To starboard on the bow edge of a diving model submersible sits a dummy camera: a small cylinder lying across the boat, with a working light near its outboard end.

Requirements, measured from the middle of its seat (x forward, y to port, z up):
- The seat is a flat pad, 8 mm fore and aft and 24 mm across.
- The hull's edge is at x = 6 mm. Nothing may stand past it, the light included.
- The light is a bought LED that shines forward: dome 5 mm, flange 5.8 × 1 mm, 8.6 mm from the flange's back to the tip. A 4.6 mm potted boot, 6 mm long, trails aft with its wires and may stay in the open.
- It must survive a wipe with a cloth and pool water to 3 m.
- Yearly need: 12.

With the hull's edge only 6 mm ahead, the barrel has to be slim: 9 mm across and 34 mm long, with ends rounded by 1.5 mm. Two raised bands, 2 mm wide, make it read as a clamped housing. Printing in resin gives these details at a dozen a year without tooling, and it is painted afterwards.

The LED goes in from behind, 11 mm outboard of the middle. A 5.2 mm hole runs right through, with a 6 mm seat from the back that stops the flange 2 mm behind the barrel's axis. The tip then ends 5.6 mm ahead of the axis, just inside the hull's edge. The wall above the bore is still 1.9 mm at the axis.

A round barrel would touch the pad along a line only, so I add a flat foot, 7 × 22 mm, which reaches 0.5 mm below the barrel and gives the adhesive a proper face.

CAD program (FreeCAD, mm):

```python
"""Bow camera. Its origin is on the barrel's axis, 5 mm above the middle of the seat."""

import FreeCAD as App
import Part
from FreeCAD import Vector

FORE, PORT = Vector(1, 0, 0), Vector(0, 1, 0)
LED_D = 5
CAMERA_D = 9
CAMERA_L = 34


def block(x0, x1, y0, y1, z0, z1):
    return Part.makeBox(x1 - x0, y1 - y0, z1 - z0, Vector(x0, y0, z0))


def boss(start, way, d, length):
    """A cylinder from one point."""
    return Part.makeCylinder(d / 2, length, Vector(*start), way)


LAMP_SEAT_D = 5.9

camera = boss((0, -CAMERA_L / 2, 0), PORT, CAMERA_D, CAMERA_L)
camera = camera.makeFillet(1.5, [e for e in camera.Edges if isinstance(e.Curve, Part.Circle)])
camera = camera.multiFuse(
    [boss((0, y, 0), PORT, CAMERA_D + 0.8, 2) for y in (-4, 8)]
    + [block(-3.5, 3.5, -11, 11, -CAMERA_D / 2 - 0.5, -2)]
).removeSplitter()
camera = camera.cut(boss((-6, -11, 0), FORE, LED_D + 0.2, 12))
camera = camera.cut(boss((-6, -11, 0), FORE, LAMP_SEAT_D + 0.1, 4))

result = camera.removeSplitter()
Part.show(result)
```
